A conveyor belt turns upward from a level intake into a covered 60° climb, and a side guard has to close the space between the chain's shoulder and the cover there. From the bend's centre, the shoulder's surface away from the chain has radius 175 mm, the belt pins run at 203 mm, and wings 19 mm high point toward the centre. The guard's outer face lies 94 mm from the belt's centreline, the wings' inner faces 97 mm. At the climb's end of the 60° bend the cover's underside is at radius 131 mm, parallel to the climb. The cover must end above the point where the level run begins, and can be folded but not rolled. Chip heaps reach 60 mm above the pins and move at 25 mm/s. Two go into each conveyor, 600 a year.

A cover that can only be folded needs straight edges to lie on, while the belt below needs a curve. A flat plate can have both, so I laser cut it from 3 mm S235.

The lower edge is an arc of radius 187, 12 mm beyond the shoulder's surface. The wing tips run at 184, so the guard laps them by 3 mm and stands 3 mm inside them.

The upper edge runs on parallel to the climb for 36 mm, turns through 52° on a 6 mm radius, and falls at 8° to the cover's end. Its tightest point is 67 mm from the pin line, which passes a 60 mm heap. At the open end the room grows to about 90 mm, so chips are led in under the cover and don't catch on its edge.

The model, in build123d:

```python
"""Knee riser. The origin is the bend's centre, in the middle of the plate's thickness, 92.5 mm from the belt's centreline."""

from math import cos, radians, sin
from build123d import *

WALL = 3
DEPTH = 102
INCLINE = 60
INTAKE_Z, HEAD_FLOOR = 104, 737  # undersides of the two level runs
CURVE_R = 175  # inside radius of the neck (upper curve) and the knee (lower curve)
NECK_X = 403
RISER_H = 44
RISER_SKIRT = 12
APRON_RUN = 36
APRON_SLOPE = 8
OUTER_R = CURVE_R + DEPTH
INTAKE_TOP = INTAKE_Z + DEPTH
INCLINE_L = (HEAD_FLOOR - INTAKE_Z - (CURVE_R + OUTER_R) * (1 - cos(radians(INCLINE)))) / sin(radians(INCLINE))
KNEE = (NECK_X + (CURVE_R + OUTER_R) * sin(radians(INCLINE)) + INCLINE_L * cos(radians(INCLINE)), INTAKE_Z + OUTER_R)


def toward(point, heading, length):
    return point[0] + length * cos(radians(heading)), point[1] + length * sin(radians(heading))


def follow(point, heading, leg, share=1):
    """The point and heading after that share of a leg."""
    if not isinstance(leg, tuple):
        return toward(point, heading, leg * share), heading
    turn = leg[1] * share
    return toward(point, heading + turn / 2, 2 * leg[0] * sin(radians(abs(turn) / 2))), heading + turn


def elevation(origin=(0, 0), y=0):
    """A plane for sketching in the machine's x and z, for a piece whose own origin lies there. It faces -y."""
    return Plane(origin=(-origin[0], y, -origin[1]), x_dir=(1, 0, 0), z_dir=(0, -1, 0))


SEAM = 90 - INCLINE  # heading from the neck's centre to its seam; the knee's seam lies opposite
APRON_START = toward(KNEE, SEAM, RISER_H - CURVE_R)
APRON_BEND = (2 * WALL, INCLINE - APRON_SLOPE)
APRON_FOLD = follow(*follow(APRON_START, -INCLINE, APRON_RUN), APRON_BEND)[0]
APRON_L = (KNEE[0] - APRON_FOLD[0]) / cos(radians(APRON_SLOPE))

with BuildPart() as riser:
    with BuildSketch(elevation(KNEE)):
        with BuildLine():
            bend = follow(APRON_START, -INCLINE, APRON_RUN)
            Polyline(toward(KNEE, SEAM, -CURVE_R - RISER_SKIRT), APRON_START, bend[0])
            ThreePointArc(bend[0], follow(*bend, APRON_BEND, 0.5)[0], APRON_FOLD)
            Polyline(APRON_FOLD, toward(APRON_FOLD, -APRON_SLOPE, APRON_L), (KNEE[0], INTAKE_TOP - RISER_SKIRT))
            CenterArc(KNEE, CURVE_R + RISER_SKIRT, 180 + SEAM, INCLINE)
        make_face()
    extrude(amount=WALL / 2, both=True)

result = riser.part
```
